A wide front panel, hinged along its top, is lifted until it is level; this bar then keeps it there. It travels with the panel in a guide with two holed flanges, 2 mm thick and 265 mm apart over their outer faces. The holes will be bored to suit you.

With the panel level, take the guide's flange nearest the hinge as datum. The frame's hinge rail begins 35 mm beyond it and is a 50 mm deep tube, with a hole through both walls. The hinge line lies directly over the rail's front face. The technician pushes the bar right through the rail, and the panel's weight, 50 N m about the hinge line, then rests on it. With the panel shut, the rail's underside is 7 mm above the guide, so the bar, drawn back, must project less than 7 mm from it, and must not fall out. It needs a handle end that takes a 30 mm long rubber cap. With the panel shut, the bar stands in a gap 26 mm wide, with 140 mm free behind it. Indoor use; 1,000 a year.

The load settles the bar. The rail's rear wall holds it down 50 mm from the hinge line, so with 50 / 0.05 = 1,000 N. At the guide, 85 mm from there, that bends it by 85 N m. A 14 mm round bar has a section modulus of 269 mm³, so it sees 316 MPa. Mild S235 would stay bent; 42CrMo4 carries it.

The bar runs 379 mm to the corner of a 90° bend, and its foot reaches 60 mm from there. With a 28 mm bend radius, 32 mm of the foot stays straight for the rubber cap. The bend can't enter the guide, so it also ends the inward stroke, after 84 mm, with the tip just through the rail.

A 3 mm cross hole, 266.5 mm from the tip, takes a spring pin. The pin rests inside the guide's far flange and stops the bar dropping out when the panel is shut. The tip then stands 5 mm out of the guide, 2 mm short of the rail. The bar is bent, drilled, then zinc plated against rust.

CAD program (CadQuery, mm):

```python
"""Stay bar, drawn back with the panel shut: z = 0 is its tip, 5 mm above the guide's upper flange, the brief's datum; the foot points to the rear, +y."""

import cadquery as cq

DECK_T = 2  # thickness of the guide's flanges
STAY_D = 14
STAY_L = 379
GUIDE_L = 265
STAY_PIN_Z = DECK_T + 1.5 - 5 - GUIDE_L
BEND_R = 2 * STAY_D

path = (
    cq.Workplane("YZ")
    .moveTo(0, 0)
    .lineTo(0, -STAY_L + BEND_R)
    .tangentArcPoint((BEND_R, -STAY_L), relative=False)
    .lineTo(60, -STAY_L)
)

pin_hole = (
    cq.Workplane("YZ")
    .center(0, STAY_PIN_Z)
    .circle(3 / 2)
    .extrude(12, both=True)
)

bar = cq.Workplane("XY").circle(STAY_D / 2).sweep(path).cut(pin_hole)

result = bar
```
